The gripping face of a litter grabber's jaw has to hold jars, cans and paper in the wet, with up to 16 N at the tip. Taking the jaw's pivot as origin, x toward the handle and y outward, with the jaw half closed, its glass-filled nylon back offers a seat that runs from y = 9.5 at the tip, 97 mm ahead, through 15.5 at 36 mm ahead, to 3 at 14 mm ahead; a 3 mm wide rib along the middle stands up to 4 mm into the space. In the root two pockets for the liner, centred 3.7 mm to either side of the middle and 3.6 mm wide at the floor, go deeper than the seat; their floors slope from y = 14.8 at 26 mm ahead to 7.2 at 6 mm ahead. The jaw narrows from 17 mm wide at the pivot to 14 mm at the tip. Shutting turns it another 18° inward, where it meets its mirror image on a line 24.5 mm inward of the pivot, and 400,000 are made a year.

Smooth, wet things are held by friction, so the face is soft TPE. It is moulded straight onto the jaw, which saves gluing at this volume, and it grips the rib from both sides. Neither the rib nor the pockets in the root have an undercut, so the TPE must be a grade made to bond to nylon; a common one would peel off.

The tip's edge lies 93.5 mm ahead and 5 mm outward. After the last 18.2° it stands 93.5 × sin 18.2° - 5 × cos 18.2° = 24.5 mm inward, so the two liners meet at the tips and can lift paper. The liner runs out to the very end, so nothing hard touches first.

Behind the tip the face is hollowed by about 5 mm, deepest some 36 mm ahead of the pivot, to sit round a can or bottle. Beside the rib the liner is 6 to 7 mm thick, enough to yield to uneven things. Its sides carry on the jaw's outline without a step.

The model, in CadQuery:

```python
"""Jaw liner."""

import math
import cadquery as cq

DRAFT = 1  # degrees: on walls
ROUND_OVER = [(1 - (1 - k / 14) ** 2, (k / 14) ** 3) for k in range(15)]  # an edge: share of the height, share of the way from rim to flat side
HEAD_HALF = 8.5
JAW_EDGE = [(3.5, 7.5, 2.5, 5.5), (-6, 11, -7, 9), (-16, 14.5, -16.5, 12.5), (-26, 18, -26.5, 16), (-36, 19, -36, 17), (-46, 18, -45.5, 16),
            (-58, 15.5, -57, 13.5), (-72, 13.5, -71, 12), (-86, 12.5, -84, 11.5), (-94, 12, -90, 11), (-96.5, 9, -92, 9), (-93.5, 5, -90, 6),
            (-86, 3.5, -84, 4.5), (-72, 3.5, -71, 4.5), (-58, 5.5, -57, 6.5), (-46, 8, -46, 9), (-36, 9, -36, 10), (-26, 8, -25.5, 9),
            (-16, 5, -15.5, 6), (-4, -1, -3.5, -0.5)]
LINER_SEAT = [(-100, 9.5), (-86, 9.7), (-72, 10.5), (-58, 12.5), (-46, 14.8), (-36, 15.5), (-26, 14), (-19, 10.5), (-14, 3)]
JAW_SWELL = (0.015, 0)  # it narrows toward the tip
JAW_RIB = 3
JAW_RIB_ANGLE = 2.7
POCKET_TOP, POCKET_SLOPE, POCKET_L, POCKET_W = (-16, 11, 3.7), -20, 22, 3.6
LEAN = math.tan(math.radians(DRAFT))


def half_body(rows, half, swell):
    """A flowing solid on Z = 0, from its rim up to its flat side. A spline runs through all rows but the last; lines join it to that one, counter-clockwise."""
    rim, flat = ([cq.Vector(*row[k:k + 2]) for row in rows] for k in (0, 2))
    ways = [(b - a).normalized() for a, b in zip(rim[-1:] + rim, rim + rim[:1])]
    inward = [cq.Vector(0, 0, 1).cross(a + b) * (1 / (1 + a.dot(b))) for a, b in zip(ways, ways[1:])]
    knots = [0]
    for a, b in zip(rim, rim[1:-1]):
        knots.append(knots[-1] + (b - a).Length ** 0.5)
    sections = []
    for rise, share in ROUND_OVER:
        points = [r * (1 - share) + f * share + n * (rise * half * LEAN) for r, f, n in zip(rim, flat, inward)]
        points = [cq.Vector(p.x, p.y, rise * (half + p.dot(cq.Vector(*swell)))) for p in points]
        sections.append(cq.Wire.assembleEdges([
            cq.Edge.makeSpline(points[:-1], parameters=knots),
            cq.Edge.makeLine(points[-2], points[-1]),
            cq.Edge.makeLine(points[-1], points[0]),
        ]))
    return cq.Workplane(obj=cq.Solid.makeLoft(sections))


def jaw_outside():
    """The jaw and its liner as one solid."""
    return half_body(JAW_EDGE + [(0, 0, 0, 0)], HEAD_HALF, JAW_SWELL).mirror("XY", union=True)


def under_seat(height, both=False):
    """All under the liner's seat, from Z = 0."""
    return (
        cq.Workplane("XY")
        .spline(LINER_SEAT)
        .lineTo(LINER_SEAT[-1][0], -30)
        .lineTo(LINER_SEAT[0][0], -30)
        .close()
        .extrude(height, both=both)
    )


def liner_room():
    """What the liner takes of it: all under the seat but a middle rib, and two pockets in the root."""
    slope = math.radians(POCKET_SLOPE)
    pocket_top = cq.Plane(POCKET_TOP, xDir=(math.cos(slope), math.sin(slope), 0), normal=(-math.sin(slope), math.cos(slope), 0))
    pocket_mouth = cq.Plane((POCKET_TOP[0], -30, POCKET_TOP[2]), xDir=(1, 0, 0), normal=(0, 1, 0))
    pocket = (
        cq.Workplane(pocket_top)
        .rect(POCKET_L, POCKET_W)
        .copyWorkplane(cq.Workplane(pocket_mouth))
        .rect(POCKET_L, POCKET_W + 1.2)
        .loft()
    )
    middle = under_seat(JAW_RIB / 2, both=True).rotate((*LINER_SEAT[0], 0), (*LINER_SEAT[0], 1), -JAW_RIB_ANGLE)
    return (
        under_seat(HEAD_HALF)
        .translate((0, 0, JAW_RIB / 2))
        .union(pocket)
        .mirror("XY", union=True)
        .union(middle)
    )


def make_jaw_liner():
    return jaw_outside().intersect(liner_room())


result = make_jaw_liner()
```
